Rotor of a dredge pump that lifts sand, gravel and stones. Heights are from the floor of the pump's chamber, where the inlet is.

- Chamber: 330 mm across and 145 mm high, with the outlet at its side.
- Stones up to 75 mm must be able to pass beneath the rotor.
- Shaft: 45 mm, from above, with a 14 × 9 mm key. The rotor's back bears on a sleeve at 142 mm; a 78 mm nose cap clamps it from below at 90 mm and enters its bore by 5 mm.
- 1,800 rpm; 270 N m, 310 at peak; about 2.5 bar wanted.
- Sharp sand wears every wet face. The rotor is a spare part that owners fit themselves.
- Six a year, plus spares.

Stones come first, so the rotor sits high in the chamber and throws the slurry round below it. A 280 mm disc, 16 mm thick, carries six straight vanes 46 mm deep, which leaves 80 mm under them. Its rim runs at π × 0.28 × 30 = 26 m/s; whether that gives the 2.5 bar is to be tested.

The vanes are 18 mm thick to allow for wear. They are radial and taper 2°, so a simple pattern draws straight out of the sand, which suits a few castings a year. Their roots have 4 mm fillets.

I choose 42CrMo4 because it can be bored and broached soft, then hardened through to 50 HRC. Hardening moves the bore, so it is ground to 45 mm afterwards, and the rotor is balanced last. The 90 mm hub is 52 mm long and fills the space between sleeve and cap. At peak the key carries 310 / 0.0225 = 13.8 kN.

CAD program (CadQuery, mm):

```python
"""Pump rotor. z = 0 lies 200 mm below the chamber's floor, so the rotor's back, at 142 mm in the brief, is at z = 342."""

from math import radians, tan
import cadquery as cq

CAST_R = 4  # inside corners of castings
ROTOR_D, ROTOR_BACK, ROTOR_T, ROTOR_HUB, ROTOR_NOSE = 280, 342, 16, 90, 290
VANES, VANE_H, VANE_T = 6, 46, 18
VANE_DRAFT = 2
KEY_W = 14
KEY_OVER = 3.8
SHAFT_END_D = 45


def section(*points):
    """The half section of a round piece, from (diameter, z) points."""
    return cq.Workplane("XZ").polyline([(d / 2, z) for d, z in points]).close()


def rotor_body():
    """Disc, hub and vanes."""
    face, tip = ROTOR_BACK - ROTOR_T, ROTOR_D / 2 - 8
    body = section(
        (0, ROTOR_NOSE),
        (ROTOR_HUB - 4, ROTOR_NOSE),
        (ROTOR_HUB, face),
        (ROTOR_D - 1, face),
        (ROTOR_D, ROTOR_BACK - 1),
        (ROTOR_D - 0.1, ROTOR_BACK),
        (0, ROTOR_BACK),
    ).revolve(360, (0, 0, 0), (0, 1, 0))

    length = tip - ROTOR_HUB / 2 - 14
    narrowing = 2 * VANE_H * tan(radians(VANE_DRAFT))
    vane = (
        cq.Workplane("XY", origin=((tip + ROTOR_HUB / 2 + 14) / 2, 0, face))
        .slot2D(length, VANE_T)
        .workplane(offset=-VANE_H)
        .slot2D(length - narrowing, VANE_T - narrowing)
        .loft(ruled=True)
    )
    for i in range(VANES):
        body = body.union(vane.rotate((0, 0, 0), (0, 0, 1), i * 360 / VANES))

    # roots of the hub and the vanes, without the disc's rim
    reach = tip + 3
    roots = cq.selectors.BoxSelector(
        (-reach, -reach, face - 0.1), (reach, reach, face + 0.1), boundingbox=True
    )
    return body.edges(roots).fillet(CAST_R)


rotor = (
    rotor_body()
    .faces(">Z")
    .workplane(origin=(0, 0, ROTOR_BACK))
    .hole(SHAFT_END_D)
    .faces(">Z")
    .edges(cq.selectors.RadiusNthSelector(0))
    .chamfer(1)
)

hub_keyway = (
    cq.Workplane("XY")
    .rect(SHAFT_END_D / 2 + KEY_OVER, KEY_W, centered=(False, True))
    .extrude(ROTOR_BACK)
)

result = rotor.cut(hub_keyway)
```
